- Purpose: carries the motor that drives the pistons of a pipetting head.
- Datum: the head's upright plate, on its front face, at the level of the motor's mounting face and in line with its shaft (x out from the plate, y along it, z up; mm).
- Motor: NEMA 17, standing on top with its lead screw downward. Axis at x 39; M3 threads 31 × 31 apart and 4.5 deep; pilot 22 across and 2 high; screw 8 across.
- Plate: aluminium, 9 thick, free from y −48 to +70.
- The moving nut comes up to z −23.
- A cover stands at x 81.
- Load: 100 N along the screw, up and down. The screw must stay parallel to the plate.
- Quantity: 300 a year.

A push of 100 N acts 39 mm out from the plate and makes 3.9 N m. A bent sheet bracket would tilt under it and take the lead screw out of line. The shelf is therefore a solid block of aluminium 6061, 63 × 72 × 15 mm, milled so that its top is square to its mounting face.

Two M5 screws, 56 mm apart, run through it into the plate. They lie at mid-height, so the block pries on them with a lever of 7.5 mm: 3,900 / 7.5 / 2 = 260 N each. Their heads sit 36 mm deep from the front, which lets a 35 mm screw do. The counterbores leave 2.5 mm above and below.

The motor's screws come from underneath, sunk 6.5 mm, and reach 3.5 mm into its threads. A 22.2 mm hole centres the pilot and passes the lead screw. The underside stays 8 mm above the nut's highest point.

The part in build123d (millimetres):

```python
"""Motor shelf."""

from itertools import product as each_of
from typing import NamedTuple
from build123d import *

X = Vector(1, 0, 0)
Z = Vector(0, 0, 1)
UP = (Align.CENTER, Align.CENTER, Align.MIN)
CUT = Mode.SUBTRACT


class Block(NamedTuple):
    """The room that a piece or feature takes. A piece's origin is the middle of its block's underside."""
    left: float
    right: float
    front: float
    back: float
    bottom: float
    top: float

    def but(self, **faces):
        return self._replace(**faces)

    def mirrored(self):
        return self.but(left=-self.right, right=-self.left)

    @property
    def size(self):
        return Vector(self.right - self.left, self.back - self.front, self.top - self.bottom)

    @property
    def middle(self):
        return Vector(self.left, self.front, self.bottom) + self.size / 2

    @property
    def at(self):
        return Pos(self.middle.X, self.middle.Y, self.bottom)


class Screws(NamedTuple):
    """A pattern of screws or studs. It places them, and gives the holes to both pieces that they join."""
    name: str
    kind: str
    d: int
    length: float
    way: Vector  # where the shanks point
    points: list  # where the heads bear
    sunk: float = 0  # depth of the counterbores

    def nuts(self, name, kind, grip):
        """The nuts that bear from the other side."""
        return Screws(name, kind, self.d, self.length - grip, -self.way, [point + self.way * grip for point in self.points])

    @property
    def places(self):
        return [Plane(point, z_dir=-self.way).location for point in self.points]


class Guide(NamedTuple):
    """A miniature ball rail and its carriage."""
    wide: float
    high: float
    pitch: float
    seat: float  # height at which the rail's screws bear
    top: float
    gap: float
    block_wide: float
    block_long: float
    steel: float  # the carriage's body between its plastic end caps
    along: float
    across: float


def about(middle, pitch, count=2):
    return tuple(middle + pitch * (i - (count - 1) / 2) for i in range(count))


def grid(*axes):
    return [Vector(point) for point in each_of(*[a if isinstance(a, tuple) else (a,) for a in axes])]


CAP, BUTTON, SUNK = SCREW_KINDS = "ISO4762", "ISO7380", "ISO10642"
CLEAR = {3: 3.4, 4: 4.5, 5: 5.5, 6: 6.6, 8: 9}
COUNTERBORE = {3: 6.5, 4: 7.5, 5: 10, 6: 11}
MGN15 = Guide(15, 10, 40, 5.5, 16, 4, 32, 42.1, 26.7, 20, 25)
NEMA17_HOLES = 31
NEMA17_PILOT = 22
SKIN = 1.52
BEAM = Block(-335, 335, 432, 495.5, 274, 375)
CARRIAGE = Block(-278, -158, 424, 504, BEAM.top + MGN15.top, 400)
ARM = Block(CARRIAGE.left, -263, 97, 500, 340, 460)
SADDLE = Block(ARM.right + MGN15.top, -209, 126, 184, 337, 423)
COLUMN = Block(SADDLE.right, -200, 105, 183, 305, 573)
HEAD_Y = 150
Z_CAP = Block(-257, COLUMN.left, 112, 224, 554, COLUMN.top)
Z_MOTOR = Vector(Z_CAP.middle.X, 201, Z_CAP.top)
NUT_BLOCK = Block(SADDLE.left + 1, COLUMN.right + MGN15.top, Z_MOTOR.Y - 13, Z_MOTOR.Y + 13, 490, 510)
HEAD = Block(NUT_BLOCK.right, -92, 100, 222, 341, 645)
HEAD_PLATE = Block(HEAD.left, HEAD.left + 9, HEAD.front + 2, HEAD.back - SKIN, HEAD.bottom, HEAD.top - SKIN)
SHELF = Block(HEAD_PLATE.right, -112, HEAD_Y - 36, HEAD_Y + 36, 520, 535)
P_MOTOR = Vector(-136, HEAD_Y, SHELF.top)
SHELF_SCREWS = Screws("Shelf screw", CAP, 5, 35, -X, grid(SHELF.left + 27, about(HEAD_Y, 56), SHELF.middle.Z), sunk=37)
P_MOTOR_SCREWS = Screws("Piston motor screw", CAP, 3, 12, Z, grid(about(P_MOTOR.X, NEMA17_HOLES), about(HEAD_Y, NEMA17_HOLES), SHELF.top - 8.5), sunk=7)


def solid(block, radius=0, axis=Axis.Z, mode=Mode.ADD):
    """A block, with its edges along the axis rounded."""
    with BuildPart() as tool:
        with Locations(block.middle):
            Box(*block.size)
        if radius:
            fillet(tool.edges().filter_by(axis), radius)
    add(tool.part, mode=mode)


def drill(points, way, d, depth):
    with Locations(*[Plane(point, z_dir=way) for point in points]):
        Cylinder(d / 2, depth, align=UP, mode=CUT)


def cleared(*patterns):
    """Clearance holes, with their counterbores or countersinks."""
    for screws in patterns:
        drill(screws.points, screws.way, CLEAR[screws.d], screws.length)
        if screws.sunk:
            drill(screws.points, -screws.way, COUNTERBORE[screws.d], screws.sunk)
        if screws.kind == SUNK:
            with Locations(*[Plane(point, z_dir=screws.way) for point in screws.points]):
                Cone(1.12 * screws.d, screws.d / 2, 0.62 * screws.d, align=UP, mode=CUT)


def own(piece, block):
    """The piece about its own origin."""
    with BuildPart() as moved:
        add(block.at.inverse() * piece.part)
    return moved.part


with BuildPart() as shelf:
    solid(SHELF)
    drill([P_MOTOR], -Z, NEMA17_PILOT + 0.2, SHELF.size.Z)
    cleared(SHELF_SCREWS, P_MOTOR_SCREWS)

result = own(shelf, SHELF)
```
